Four feet join a dry transformer's lower core clamps to the two steel skids that it stands on. Design the foot.

- Gap from the skid's top to the clamp's underside: 25 mm.
- The clamp is a channel with a lower flange 65 mm wide and 8 mm thick. The flange has two 13.5 mm holes for M12 bolts, 80 mm apart along the clamp. They are 37 mm from the flange's edge on the core's side and 28 mm from the outer one.
- The skid is 12 mm plate, 160 mm wide in the clamp's direction, with the holes centred on that width. It lies on a rubber mat, so nothing may project below it.
- The transformer must come off its skids with a spanner used from above.
- Load: a quarter of 2200 kg, 5.4 kN downward.
- 240 a year.

Nuts or bolt heads under the skid would dig into the rubber, so the threads have to be above it. The 25 mm gap leaves room for them in a solid block, sawn from S235 flat bar and welded to the skid.

The block is 50 × 130 mm in plan and 25 mm thick. Two M12 threads go right through it, 80 mm apart, and the skid closes them below. The thickness is twice the bolt's diameter, which is ample for the thread, and the bolts go in from above through the clamp's flange.

Each thread's centre is 25 mm from the nearest edges. The 50 mm width stays within the clamp's flange on both sides, and the 130 mm length leaves 15 mm of skid at each end for the weld.

Pressure doesn't matter here: 5.4 kN on the 6270 mm² left beside the holes is 0.9 MPa.

The part in build123d (millimetres):

```python
"""Skid block."""

from functools import cache
from build123d import *

COIL_Z = 1110
YOKE_DZ = 660
CLAMP_H = 150
SKID = (590, 160, 12)
SKID_Z = 338
SKID_TOP = SKID_Z + SKID[2]
FOOT_BOLT_DY = 40
CUT = Mode.SUBTRACT
ORIGIN = ((0, 0),)
X, Y, Z = Vector(1, 0, 0), Vector(0, 1, 0), Vector(0, 0, 1)


def both(half):
    return (-half, half)


def prism(axis, span, sketch, mode=Mode.ADD, centres=ORIGIN):
    plane, way = {"X": (Plane.YZ, X), "Y": (Plane.XZ, Y), "Z": (Plane.XY, Z)}[axis]
    start = Pos(way * min(span)) * plane.location
    faces = [face.moved(start * Pos(*at)) for face in sketch.faces() for at in centres]
    extrude(faces, max(span) - min(span), dir=way, mode=mode)


def pad(axis, span, size, centres=ORIGIN, r=0, mode=Mode.ADD):
    with BuildSketch() as sketch:
        RectangleRounded(*size, r) if r else Rectangle(*size)
    prism(axis, span, sketch.sketch, mode, centres)


def boss(axis, span, d, centres=ORIGIN, mode=Mode.ADD):
    with BuildSketch() as sketch:
        Circle(d / 2)
    prism(axis, span, sketch.sketch, mode, centres)


def holes(axis, span, d, centres=ORIGIN):
    boss(axis, span, d, centres, CUT)


def plate(wide, long, t, d=0, centres=ORIGIN, r=0):
    """A flat piece on z = 0, with holes of one size."""
    with BuildPart() as part:
        pad("Z", (0, t), (wide, long), r=r)
        if d:
            holes("Z", (0, t), d, centres)
    return part.part


SKID_BLOCK_H = COIL_Z - YOKE_DZ - CLAMP_H / 2 - SKID_TOP


@cache
def make_skid_block():
    return plate(50, 130, SKID_BLOCK_H, 12, [(0, y) for y in both(FOOT_BOLT_DY)])


result = make_skid_block()
```
